- Main bending member of a drone's removable front wing panel. It also plugs the panel into the fuselage.
- Datum: the aircraft's middle plane; y runs outboard.
- Fuselage sleeve: 20.4 mm bore from y 0 to y 230, shared with the opposite panel's spar, which comes equally close to the middle.
- Panel: root rib from y 230.3, and a motor beam whose flanges have outer faces at y 565.5 and 624.5. Holes in rib and flanges are 20.2 mm.
- Bending at y 230, this member's share: 165 N m to breaking, and 130 N m without yield.
- Twist from the lift motor: up to 34 N m.
- Plugged in and out at every transport, on damp grass.
- 120 a year, one for each side.

One plain tube serves as both spar and joiner, so there is no fitting at the root where bending is greatest.

It is 20 mm across: 0.4 mm of play in the sleeve, and 0.2 mm for glue in the rib and beam. With a 1.2 mm wall its section modulus is 314 mm³. That gives 165,000 / 314 = 525 MPa, so the alloy must be 7075-T6, with 570 MPa ultimate. At 130 N m it sees 414 MPa against 503 at yield. The twist alone adds 54 MPa of shear.

The length is 622.5 mm. It starts 2 mm from the middle plane, so the two spars never touch, and ends flush with the beam's outer flange.

Tube is cut to length, with a 0.5 mm outside chamfer at both ends to find the sleeve. Anodising guards the sliding surface.

The part in FreeCAD (millimetres):

```python
"""Front main spar. Spar and joiner in one tube, chamfered at both ends. z runs outboard along its axis, from the inner end at y 2"""

import FreeCAD as App
import Part
from FreeCAD import Vector

spar = (140, 14.4, 20, 1.2, 624.5)  # main tube: x, z, diameter, wall, outer end
LEAD_IN = 0.5
SPAR_START = 2  # the spars end near the middle plane; the main one enters its sleeve first


def make_tube(diameter, wall, length):
    outer = Part.makeCylinder(diameter / 2, length)
    inner = Part.makeCylinder(diameter / 2 - wall, length)
    return outer.cut(inner)


def spar_tube(spar):
    """Diameter, wall and length."""
    return (*spar[2:4], spar[4] - SPAR_START)


def make_chamfered_tube(diameter, wall, length):
    tube = make_tube(diameter, wall, length)
    rims = [e for e in tube.Edges
            if isinstance(e.Curve, Part.Circle) and abs(e.Curve.Radius - diameter / 2) < 1e-4]
    return tube.makeChamfer(LEAD_IN, rims)


result = make_chamfered_tube(*spar_tube(spar))
Part.show(result)
```
